Lower side cover of a mobile robot, between its wheels' centres. 600 a year. Heights are from the floor, lengths from the cover's middle, depths from its outer face.

- Neighbouring covers begin beyond seams at 366 either side; leave a 1 mm gap.
- Brackets behind the seams offer M5 nuts at 351 either side, height 52. Their faces lie 1.5 deep and reach up to 126.
- Below runs a rubber safety strip, its top at 38. The cover must come off without disturbing it.
- Above 132 a laser scanner looks along the robot, so nothing may stand higher. A wall 74 deep, from the floor plate up to 193, closes the space behind. Dirt must not fall between it and the cover.
- A camera nose, 78.5 x 19.5 mm with round ends, comes flush with the outer face at the middle, height 109. The camera's body behind it, 90 x 25 mm, begins 2 deep.
- Steel blocks on the floor plate, 40 long, stand 2 deep at 120 either side, up to height 43.
- Load: a 200 N push from a shoe.

Face and shelf can be one piece: a 1.5 mm DC01 sheet, laser-cut, with a single fold and powder coat. The face runs from 38.5 to 132 mm high, just above the rubber strip. The top then turns inward, stays below the scanner's view and ends 1 mm from the rear wall. That 1 mm alone lets fine dirt fall through, so a foam strip, 10 x 3 mm, is stuck under the shelf's rear edge after coating. It stands 2 mm out and presses on the wall.

That shelf also stiffens the long edge. It is 73 mm deep, so I = 1.5 x 73³ / 12 = 48,600 mm⁴. Over the 702 mm between screws, 200 N bends it by 200 x 702³ / (48 x 210,000 x 48,600) = 0.14 mm. The bottom edge has no flange. At the steel blocks it gives only 0.5 mm, but between them 200 mm are free. Even if the face's whole height carried there, held firmly at both ends, I = 93.5 x 1.5³ / 12 = 26 mm⁴, and 200 N would bend it by a further 200 x 200³ / (192 x 210,000 x 26) = 1.5 mm. The face swings about the shelf, so 2 x 35.5 / 93.5 = 0.8 mm of this would arrive at the lower edge of the camera's body, which is only 0.5 mm behind the sheet. The floor plate's designer is therefore asked to weld on a third block at the middle, 100 long, 2 deep and up to height 43. It reaches past both ends of the camera's body, so along the camera a push on the bottom edge moves that edge by only 0.5 mm. Of this, 0.5 x 35.5 / 93.5 = 0.2 mm arrives at the body, and the sheet stays clear of it. Local dents are to be tested, also beside the camera.

Two M5 screws in 6 mm holes hold it, so it comes off quickly. The sheet is 731 mm long, which leaves half of each seam's gap. The camera looks through an 80 x 21 mm slot with 0.75 mm of play all round.

The model, in build123d, is the sheet alone, without the foam strip:

```python
"""Side skirt. The origin is on the floor under the robot's middle: z is the height, the outer face lies on y = -360, and depth runs toward +y."""

import math
from build123d import *

HALF_W = 360
CLEARANCE = 30
WAIST_LOW = 132
WAIST_DEPTH = 74
SKIN, SKIN_R, GAP = 1.5, 1.5, 0.5  # cover sheet, its inside radius, half a seam
SEAM_X = 366
SEAM_SCREW = 15
SKIRT_SCREW_Z = 52
WINDOW = (80, 21)
SIDE_CAMERA_Z = 109
EDGE = 8
SKIRT_LOW = CLEARANCE + EDGE + GAP  # the skirt comes off over the rubber strip
DOWN = (Align.CENTER, Align.CENTER, Align.MAX)


def outline(points):
    return Face(Wire.make_polygon([Vector(*p) for p in points]))


def pair(dx, dy, at=(0, 0)):
    return [(at[0] + i * dx / 2, at[1] + i * dy / 2) for i in (-1, 1)]


def spots(on, points):
    """Places on a plane, with z out of the metal."""
    return [on.location * Pos(*p) for p in points]


def drill(places, d, depth):
    with Locations(*places):
        Cylinder(d / 2, depth, align=DOWN, mode=Mode.SUBTRACT)


def strip(points, t, r):
    """The section of a bent sheet: its right-hand face runs through the points, r is the inside radius."""
    line = [Vector(*p) for p in points]
    lefts = [Vector(0, 0, 1).cross(b - a).normalized() for a, b in zip(line, line[1:])]
    other = [p + (a + b) * (t / (1 + a.dot(b))) for p, a, b in zip(line, lefts[:1] + lefts, lefts + lefts[-1:])]
    face = Face(Wire.make_polygon(line + other[::-1]))
    for p, q, a, b in zip(line[1:], other[1:], lefts, lefts[1:]):
        for corner, radius in zip((p, q), (r + t, r) if a.cross(b).Z > 0 else (r, r + t)):
            face = face.fillet_2d(radius, [face.vertices().sort_by_distance(corner)[0]])
    return face


def fold(at, out, inward, width, angle, length, trim=(0, 0), notch=0):
    """An edge flange of cover sheet. at: the middle of the edge, on the inside face. Gives the plane of the flange's inside face."""
    edge = Plane(at, x_dir=Vector(out).cross(Vector(inward)), z_dir=inward)
    section = edge.location * Plane.XZ.location * outline([(-width / 2, 0), (width / 2, 0), (width / 2, -SKIN), (-width / 2, -SKIN)])
    revolve(section, Axis(edge.origin + edge.z_dir * SKIN_R, edge.x_dir), angle)
    leg = Plane(edge.location * Pos(0, 0, SKIN_R) * Rot(angle, 0, 0) * Pos(0, 0, -SKIN_R))
    tip = [(width / 2 - trim[1], length), *[(0, length - notch)] * bool(notch), (trim[0] - width / 2, length)]
    extrude(leg.location * outline([(-width / 2, 0), (width / 2, 0), *tip]), SKIN, dir=-leg.z_dir)
    return leg


BEND = SKIN + SKIN_R
NEAR_SIDE = Plane.XZ.offset(HALF_W)
SIDE_PLAN = [(GAP - SEAM_X, -HALF_W), (SEAM_X - GAP, -HALF_W)]
LEDGE = WAIST_DEPTH - BEND - 1  # a foam strip, stuck on after coating, closes the last 1
MITRE = math.tan(math.radians(22.5))
LEDGE_MITRE = LEDGE * MITRE + 0.3


def facets(points):
    """Each flat of a cover's wall: the middle of its inside face, the way inward, and its width between the bends."""
    for a, b in zip(map(Vector, points), map(Vector, points[1:])):
        along = (b - a).normalized()
        inward = Vector(0, 0, 1).cross(along)
        start, end = (0 if p in map(Vector, (points[0], points[-1])) else BEND * MITRE + 0.1 for p in (a, b))
        yield (a + b + along * (start - end)) / 2 + inward * SKIN, inward, (b - a).length - start - end, (bool(start), bool(end))


def side_screws(z):
    return spots(NEAR_SIDE, pair(2 * (SEAM_X - SEAM_SCREW), 0, (0, z)))


def cut_slot(place, size):
    with BuildSketch(Plane(place)) as slot:
        SlotOverall(*size)
    extrude(slot.sketch, -SKIN, mode=Mode.SUBTRACT)


def skirt_sheet(points):
    extrude(Pos(0, 0, SKIRT_LOW) * strip(points, SKIN, SKIN_R), WAIST_LOW - BEND - SKIRT_LOW, dir=(0, 0, 1))
    for middle, inward, width, mitred in facets(points):
        corner = abs(inward.X * inward.Y) > 0.1
        trim = [LEDGE_MITRE * m for m in mitred[::-1]]
        fold(middle + (0, 0, WAIST_LOW - BEND), (0, 0, 1), inward, width, 90, LEDGE, trim, (width / 2 - trim[0]) * corner)


with BuildPart() as skirt:
    skirt_sheet(SIDE_PLAN)
    drill(side_screws(SKIRT_SCREW_Z), 6, SKIN)
    cut_slot(NEAR_SIDE.location * Pos(0, SIDE_CAMERA_Z), WINDOW)

result = skirt.part
```
